The landing gear of a 76 kg cargo drone has two skids, each with a leg at either end. This is the front leg, the same for left and right, 400 a year. Users change a bent one together with its skid.

Datum: the joint with the skid, in the leg's own plane.
- The skid is a tube of 24 x 1.5 mm. The leg continues its line forward, bonded over a plug in the bore, with a 4 mm pin square to the plane 15 mm from the joint.
- At the top it enters a socket of 24.2 mm bore, 40 mm deep. The tube's end lies 558 mm up and 19 mm behind the datum, and the socket's axis runs down and forward, 18.2° from the upright. An M5 bolt crosses it 28 mm from the end, square to the plane.
- A hard landing puts 373 N upward on the joint.
- If the craft noses over, the leg must find ground at least 80 mm ahead of the joint.

The socket's axis meets the skid's line 165 mm ahead of the joint, so one bend in one plane connects the two. I use the skid's own tube, 24 x 1.5 mm in 6061-T6, because the plug needs the same bore.

The bend turns 108° on a centre-line radius of 50 mm. That leaves a straight stub of 96 mm, which touches the ground ahead of the joint when the craft tips, and a straight of about 518 mm up to the socket. The farthest point of the bend is 146 mm from the load: 373 N x 0.146 m = 54 N m, on 562 mm³, gives 97 MPa. The alloy yields at about 240. In T6 it could crack in so tight a bend, so the tube is bent in T4 and aged to T6 afterwards.

Both cross holes run square to the plane of the bend, 4.1 mm for the pin and 5.2 mm for the bolt. The leg is then symmetrical about that plane and fits either side. With no welds it is one bent and drilled tube, cheap enough to replace along with its skid.

The model, in OpenSCAD:

```openscad
// Front leg.

$fn = 192;

TILT = 8.5;
DECK_AT = [0, -238, 618];
LEG_D = 24;
LEG_WALL = 1.5;
LEG_BEND = 50;
LEG_LEAN = 9.6;
FOOT_D = 36;
FOOT_Y = -305;
KNEE_Y = -470;
LEG_TOP_Y = -55;
LEG_TOP_Z = -42;
MOUNT_BOLT = 28;
LEG_BOLT_HOLE = 5.2;
SKID_PIN = 15;
SKID_PIN_HOLE = 4.1;
eps = 0.01;

// Where the leg meets the tilted deck
leg_top_y = DECK_AT[1] + LEG_TOP_Y * cos(TILT) - LEG_TOP_Z * sin(TILT);
leg_top_z = DECK_AT[2] + LEG_TOP_Y * sin(TILT) + LEG_TOP_Z * cos(TILT);

// The stub, the angle of the bend and the long straight.
// x runs out along the leg's stub, y up the plane of the bend.
knee = abs(KNEE_Y - FOOT_Y);
top = [FOOT_Y - leg_top_y - knee, (leg_top_z - FOOT_D / 2) / cos(LEG_LEAN)];
turn = atan2(top[1], top[0]);
back = LEG_BEND * tan(turn / 2);
stub = knee - back;
straight = norm(top) - back;

// Puts the origin at the end of the bend, with x along the long straight
module on_rise() {
    translate([stub, LEG_BEND, 0])
        rotate(turn)
            translate([0, -LEG_BEND, 0])
                children();
}

module rod(d, from, to) {
    translate([from, 0, 0])
        rotate([0, 90, 0])
            cylinder(d = d, h = to - from);
}

// A solid bent rod, longer by extra at both ends
module bent_rod(d, extra = 0) {
    rod(d, -extra, stub + eps);
    translate([stub, LEG_BEND, 0])
        rotate(-90)
            rotate_extrude(angle = turn)
                translate([LEG_BEND, 0])
                    circle(d = d);
    on_rise()
        rod(d, -eps, straight + extra);
}

// A hole through both walls
module hole(x, d) {
    translate([x, 0, 0])
        cylinder(d = d, h = 2 * LEG_D, center = true);
}

difference() {
    bent_rod(LEG_D);
    bent_rod(LEG_D - 2 * LEG_WALL, extra = 1);
    hole(SKID_PIN, SKID_PIN_HOLE);
    on_rise()
        hole(straight - MOUNT_BOLT, LEG_BOLT_HOLE);
}
```
